Design the bearing eye at the end of a lifting arm's link. The link is a 76.2 mm square steel tube, joined to the eye for good at mid-length, square to the pin.

Datum: the pin's axis, at the link's centre plane.
- Two sealed roller bearings, 62 mm outside, 30 mm bore and 25 mm wide, carry the eye on its pin. They align themselves, so only their spacing resists twist.
- A sleeve between the inner rings has a 53 mm collar at the centre plane.
- The eye turns between two cheeks, 120 mm apart at the tighter end.
- Loads: 16 kN along the link with the arm stretched, or 0.8 kN·m twisting the link about its length with the arm folded sideways.
- Keep each bearing under 12 kN.
- 240 a year, indoors, in dust.

Twist sets the length. At 108 mm the eye leaves 6 mm to each cheek, and with a bearing flush at each end their centres are 83 mm apart. Then 0.8 kN·m gives 9.6 kN a bearing, and the straight pull gives 8 kN.

I turn it from S355, 82.55 mm across, so the square tube can be saddle-cut to it and welded. Over the bearing seats the wall is 10.3 mm. Welding pulls the bore out of round, so the seats are finished afterwards.

The seats are 61.97 mm, which gives the outer rings 0.03 mm of grip, and 25 mm deep. Between them the bore narrows to 53.975 mm. That leaves a 4 mm shoulder for each ring to be pressed against, and guides the sleeve's collar with about 1 mm of play. Chamfers of 0.8 mm lead the bearings in.

The part in build123d (millimetres):

```python
"""Link boss. The pin's axis is z, with z = 0 on one end face; the link's centre plane is at z = 54."""

from build123d import *

EDGE = 0.8  # lead-in chamfer on turned ends and bores
RING_GRIP = 0.03
BOSS_D = 82.55
BOSS_L = 108
BOSS_BORE = 53.975
RACE_OD, RACE_W = 62, 25  # sealed spherical roller bearings BS2-2206


def stepped(start, outside, inside=0, edge=EDGE):
    """Half section of a turned piece from z = start: steps as (diameter, up to z), outer corners chamfered."""
    inside = inside if isinstance(inside, list) else [(inside, outside[-1][1])]
    walls = [[(d / 2, z) for (d, end), begin in zip(steps, [start] + [z for _, z in steps]) for z in (begin, end)] for steps in (outside, inside)]
    ring, points = [Vector(p) for p in walls[0] + walls[1][::-1]], []
    for a, b, c in zip(ring[-1:] + ring, ring, ring[1:] + ring[:1]):
        size = min(edge, (a - b).length / 3, (c - b).length / 3)
        sharp = b.X == 0 or not edge or (b - a).cross(c - b).Z < 0
        points += [b] if sharp else [b + (a - b).normalized() * size, b + (c - b).normalized() * size]
    with BuildSketch(Plane.XZ) as section:
        Polygon(*[(p.X, p.Y) for p in points], align=None)
    return section.sketch


RACE_SEAT = RACE_OD - RING_GRIP

with BuildPart() as boss:
    revolve(stepped(0, [(BOSS_D, BOSS_L)], [(RACE_SEAT, RACE_W), (BOSS_BORE, BOSS_L - RACE_W), (RACE_SEAT, BOSS_L)]), Axis.Z)

result = boss.part
```
